Design the lower roller that carries a small demolition machine on its rubber track.

- Runs on the belt's inner face, between two rows of guide horns: 26 mm clear between the rows, each horn 12 wide and 16 high.
- Midway between the rows the belt has a window for the sprocket's teeth every 72 mm, 18 wide and 30 long.
- Axis 55 mm above the belt.
- Turns on two sealed ball bearings 6204 (20 × 47 × 14) on a fixed axle; their inner faces stand 12 mm apart against a collar 25 across.
- Spacers meet the inner rings 20 mm each side of the middle.
- Load: 3 kN when one roller takes a whole side; about 110 rpm; grit and water.
- 600 a year.

The bearings need 40 mm of width, but only 26 mm is free between the horns. So the roller is stepped: a rim 110 mm across and 24 wide runs between the horns with 1 mm a side, and a hub 70 mm across and 40 wide passes over them. The step is 20 mm high, which clears the 16 mm horns by 4.

It is turned from C45 bar. At 600 a year a casting would still need all its fits turned. Each end has a seat 14 mm deep, cut 0.012 mm under 47 so that the outer ring is held. The shoulders between the seats leave a 41 mm bore, clear of the axle's collar.

Around the bearings the hub's wall is 11.5 mm. The rim's edges have 3 mm chamfers, which lead it back between the horns. They leave a face 18 mm wide, just as wide as the belt's windows. Over a window the roller so bears only where its chamfers begin, on the rubber along the window's sides, and sinks as far as that gives. At 30 mm long, a window lets it sink 55 − √(55² − 15²) = 2.1 mm at most before it rests on both ends: it rolls across, but with a slight bump. The outside is painted and the seats stay bare.

CAD program (CadQuery, mm):

```python
"""Roller."""

import cadquery as cq

ROLLER_R = 55
RIM_W = 24
WHEEL_HUB = 40
BEARING_OD = 47
BEARING_W = 14
BEARING_PRESS = 0.012


def spin(profile):
    """Revolves corners (radius, z) about Z."""
    return cq.Workplane("XZ").polyline(profile).close().revolve(360, (0, 0, 0), (0, 1, 0))


def wheel(radius):
    """A wheel whose rim runs between the track's guide horns, with two bearing seats."""
    seat, half, rim, shoulder = (BEARING_OD - BEARING_PRESS) / 2, WHEEL_HUB / 2, RIM_W / 2, WHEEL_HUB / 2 - BEARING_W
    side = [(radius, rim - 3), (radius - 3, rim), (35, rim), (35, half - 1), (34, half), (seat + 0.5, half), (seat, half - 0.5), (seat, shoulder), (seat - 3, shoulder)]
    return spin(side + [(r, -z) for r, z in reversed(side)])


roller = wheel(ROLLER_R)

result = roller
```
